In a table-top wrist trainer the patient's forearm lies on a sliding rest, and this is its plate. The datum is the centre of its top face, with x toward the wrist and z up. A deck 78 mm wide runs parallel, 6 mm below. Four guide shoes run in it at x −31.6 and 44.7, y ±20, on washers 0.8 mm thick, and each needs a 5.8 mm boss down to z −7.6. Two springs, 9 N together, hook on under the deck, through slots in it 3.6 mm wide, at x 0.5, y ±5.3, z −12.5. A cushion of 142 x 83 mm sits at x 8.5 on two hook-tape pads of 40 x 25 mm, centred at x −32.6 and 47.7. A cloth cuff 82 mm wide, also centred at x 8.5, is anchored beside the cushion. Hinge forks reach back to x 80.5 within y ±31. It bears 100 N down, a 60 N tug up on either side, and sweat. Yearly need: 5,000.

The tug on the cuff decides the section. The cuff passes through slots 6 mm wide and 90 mm long at y ±45, just outside the cushion, and wraps the 8 mm strip that remains. A flat strip 3 mm thick would see 60 x 90 / 8 = 675 N mm on 12 mm³, or 56 MPa, which is too much for ABS. Two ribs make it a channel 9 mm deep, at about 10 MPa. They can hang that low because the deck ends at y ±39.

Elsewhere ribs only 2.4 mm deep fit above the deck. Cups 16 mm across carry the load down to the washers, and a boss in each locates and holds its shoe. Braced pegs with a toe take the springs. Small windows above the toes let the mould form them without a slide. The front is notched 66 x 5 mm for the forks, and shallow recesses place the hook pads. The plate is injection moulded in ABS, 168 x 112 x 3 mm.

The part in CadQuery (millimetres):

```python
"""Forearm plate, drawn from the centre of its top face.

The constants give the x of its front, cuff, shoes, hook pads and spring hooks level from the trainer's own origin, 88.5 ahead of that centre.
ALONG_PLATE turns them into x along the plate, which slopes by 5 degrees with the deck.
"""

import cadquery as cq
from math import cos, radians, tan

DRAFT, RIB_DRAFT, SHUT_DRAFT = 1, 0.5, 3.5
PILOT = 2.3
TAPE_W = 25
CUFF_X = -80
CUFF_W = 82
CUFF_SLOT_Y, CUFF_SLOT_W = 45, 6
RAMP_ANGLE = 5
TAIL_HALF = 39
PLATE_FRONT, PLATE_L, PLATE_W, PLATE_T, PLATE_R, PLATE_RISE = -4.5, 168, 112, 3, 14, 6
PLATE_X = PLATE_FRONT - PLATE_L / 2
PLATE_SEAT, PLATE_CUP_D = 3.2, 16
NOTCH_W, NOTCH_L, NOTCH_R = 66, 5, 2  # for the forks, under the wrist
STRIP_H, STRIP_RIB, STRIP_RUN_OUT, PLATE_RIB_H = 9, 2.2, 22, 2.4  # ribs under the strips that the cuff wraps
HOOK_PADS, HOOK_PAD_L, HOOK_PAD_SINK = (-121, -41), 40, 0.4
SHOES = [(x, y) for x in (-120, -44) for y in (-20, 20)]
GLIDE_T = 0.8
SHOE_BOSS = 5.8
SHOE_PILOT = 2.4
REST_GAP = PLATE_RISE * cos(radians(RAMP_ANGLE))
RETURN_Y = 5.3
RETURN_DROP = 12.5
HOOK_X, HOOK_PEG, HOOK_W, HOOK_TOE, HOOK_BRACE = -88, 3, 2.4, 2, 7


ALONG_PLATE = lambda x: (x - PLATE_X) / cos(radians(RAMP_ANGLE))


def at(z, places):
    return cq.Workplane("XY", origin=(0, 0, z)).pushPoints(places)


def bosses(places, root_z, tip_z, d, depth):
    """Drafted screw bosses that hang from root_z, and their pilot holes with a lead-in."""
    body = at(tip_z, places).circle(d / 2).extrude(root_z - tip_z, taper=-RIB_DRAFT)
    pilots = at(tip_z, places).circle((PILOT + 0.05) / 2).extrude(depth, taper=RIB_DRAFT)
    lead_ins = at(tip_z, places).circle((PILOT + 0.6) / 2).extrude(0.4, taper=40)
    return body, pilots, lead_ins


def spring_hooks(x, way, root_z, eye_z):
    """Two braced pegs that hang from root_z. A toe under each spring's eye points the way that the spring doesn't pull."""
    peg, toe = HOOK_PEG / 2, eye_z - 1.2
    profile = [
        (peg - 0.15, root_z),
        (-peg - min(HOOK_BRACE, root_z - eye_z), root_z),
        (-peg, eye_z + 2),
        (0.1 - peg, toe - 1.8),
        (peg + HOOK_TOE - 0.1, toe - 1.8),
        (peg + HOOK_TOE, toe),
        (peg, toe),
    ]
    side_view = cq.Workplane("XZ").polyline([(x + way * u, z) for u, z in profile]).close().extrude(2 * RETURN_Y, both=True)
    return (
        at(toe - 1.8, [(x, s * RETURN_Y) for s in (1, -1)])
        .rect(30, HOOK_W)
        .extrude(root_z - toe + 1.8, taper=-RIB_DRAFT)
        .intersect(side_view)
    )


def hook_windows(x, way, eye_z):
    """The way of the steel that forms the toes, from above."""
    height = RETURN_DROP + 2
    spread = 2 * height * tan(radians(SHUT_DRAFT))
    return (
        at(eye_z - 1.2 + height, [(x + way * (HOOK_PEG + HOOK_TOE + 0.2) / 2, s * RETURN_Y) for s in (1, -1)])
        .rect(HOOK_TOE + 0.2 + spread, HOOK_W + 0.3 + spread)
        .extrude(-height, taper=SHUT_DRAFT)
    )


middle, half = ALONG_PLATE(CUFF_X), CUFF_W / 2 + CUFF_SLOT_W / 2 + 1
shoes = [(ALONG_PLATE(x), y) for x, y in SHOES]
inner, outer = CUFF_SLOT_Y + CUFF_SLOT_W / 2 + 0.2, PLATE_W / 2 - 0.4
end, side = PLATE_L / 2, PLATE_W / 2
left = [(end - NOTCH_L, NOTCH_W / 2), (end, NOTCH_W / 2), (end, side), (-end, side)]
right = [(x, -y) for x, y in reversed(left)]
outline = (
    cq.Sketch()
    .polygon([*left, *right, left[0]])
    .vertices("not (<Y or >Y)")
    .fillet(NOTCH_R)
    .reset()
    .vertices("<Y or >Y")
    .fillet(PLATE_R)
    .reset()
)
plate = (
    cq.Workplane("XY", origin=(0, 0, -PLATE_T))
    .placeSketch(outline)
    .extrude(PLATE_T, taper=DRAFT)
    .faces(">Z")
    .edges()
    .fillet(1)
)
plate = plate.cut(
    at(-PLATE_T, [(middle, s * CUFF_SLOT_Y) for s in (1, -1)])
    .slot2D(2 * half, CUFF_SLOT_W)
    .extrude(PLATE_T, taper=-DRAFT)
)

# Each strip beside a slot is a channel, tied to the plate by cross ribs at the slot's ends
ties = [middle + s * (half + reach) for s in (1, -1) for reach in (2, 8)]
run_out = (
    cq.Workplane("XZ")
    .polyline([
        (middle + half + STRIP_RUN_OUT, -PLATE_T),
        (middle - half - STRIP_RUN_OUT, -PLATE_T),
        (middle - half - 4, -STRIP_H),
        (middle + half + 4, -STRIP_H),
    ])
    .close()
    .extrude(PLATE_W, both=True)
)
strips = (
    at(-PLATE_T, [(0, s * y) for s in (1, -1) for y in (inner + STRIP_RIB / 2, outer - STRIP_RIB / 2)])
    .rect(PLATE_L, STRIP_RIB)
    .extrude(PLATE_T - STRIP_H, taper=DRAFT)
    .intersect(run_out)
)
cross_ribs = at(-PLATE_T, [(x, 0) for x in ties]).rect(STRIP_RIB, 2 * outer - STRIP_RIB).extrude(-PLATE_RIB_H, taper=DRAFT)
long_ribs = (
    at(-PLATE_T, [(0, s * (TAIL_HALF - 3)) for s in (1, -1)])
    .rect(PLATE_L - 24, STRIP_RIB)
    .extrude(-PLATE_RIB_H, taper=DRAFT)
)
plate = plate.union(strips).union(cross_ribs).union(long_ribs)

# Cups with a boss that pilots each shoe, hooks for the springs, and recesses for the hook pads
cup_z = GLIDE_T - REST_GAP
shoe_bosses, pilots, lead_ins = bosses(shoes, cup_z, cup_z - SHOE_PILOT, SHOE_BOSS, REST_GAP + SHOE_PILOT)
plate = (
    plate.union(at(-PLATE_T, shoes).circle(PLATE_CUP_D / 2).extrude(PLATE_T + cup_z, taper=DRAFT))
    .cut(at(-PLATE_SEAT, shoes).circle((PLATE_CUP_D - 5) / 2).extrude(PLATE_SEAT, taper=-DRAFT))
    .union(at(-PLATE_SEAT, shoes).circle(SHOE_BOSS / 2).extrude(PLATE_SEAT, taper=DRAFT))
    .union(shoe_bosses)
    .cut(pilots)
    .cut(lead_ins)
    .union(spring_hooks(ALONG_PLATE(HOOK_X), -1, -PLATE_T, -RETURN_DROP))
    .cut(hook_windows(ALONG_PLATE(HOOK_X), -1, -RETURN_DROP))
)
pads = (
    at(0, [(ALONG_PLATE(x), 0) for x in HOOK_PADS])
    .rect(HOOK_PAD_L + 0.6, TAPE_W + 0.6)
    .extrude(-HOOK_PAD_SINK)
    .edges("|Z")
    .fillet(3.3)
)

result = plate.cut(pads)
```
